Design the board that repeats across a bench seat. Thirteen lie side by side at 81.5 mm pitch, which makes 3,900 a year, so time per piece counts.

Each board bridges two rails whose centrelines run 167.5 mm either side of the board's middle. The rails are 56 mm round poles with a level flat on top, 21 mm wide, narrowing to 16 mm under the outermost boards. The bench may be 450 mm deep at most.

One person may put 1,100 N on a single board, at mid-span or at its very end, and we want a factor of 1.5 against breaking. Gaps in the seat may not exceed 35 mm. Bare legs and damp clothes touch it; rain blows in now and then, and nobody will repaint it.

At 81.5 mm pitch a 50 mm board leaves a 31.5 mm gap. Thickness follows from the sitter: 1,100 x 335 / 4 = 92 N m, and 18 mm gives 34.5 MPa. Young teak breaks at about 53 MPa, so the factor is 1.54; at 15 mm it would be 1.1.

Teak needs no coat here. The boards are planed as long strip and sawn to 400 mm, which covers both rails and stays well inside the depth limit. A router then eases the edges by 2 mm and the corners by 3 mm, for bare legs.

Each end has two holes for 2 mm nails, countersunk so that the heads lie below the surface. They sit diagonally, 10 mm apart across the board and 12 mm along it. Two nails stop the board from twisting, and their small spacing lets it swell. They also hold the far end down when someone sits on the overhang.

CAD program (CadQuery, mm):

```python
"""Slat."""

import cadquery as cq

SPAN_Y = 335
SLAT_W, SLAT_T = 50, 18
SLAT_L = 400
CORNER_R, EDGE_R = 3, 2
NAIL_D = 2
NAIL_SINK_D = 4
NAIL_PAIR = [(5, 6), (-5, -6)]  # diagonally about the point where a slat crosses a long rail, alike on every slat
Y = SPAN_Y / 2
SLAT_NAILS = [(side * x, side * (Y + y)) for side in (-1, 1) for x, y in NAIL_PAIR]
length = SLAT_L
nails = SLAT_NAILS

slat = (
    cq.Workplane("XY")
    .box(SLAT_W, length, SLAT_T, centered=(True, True, False))
    .edges("|Z")
    .fillet(CORNER_R)
    .faces("<Z or >Z")
    .edges()
    .fillet(EDGE_R)
    .faces(">Z")
    .workplane(origin=(0, 0, SLAT_T))
    .pushPoints(nails)
    .cskHole(NAIL_D, NAIL_SINK_D, 90)
)

result = slat
```
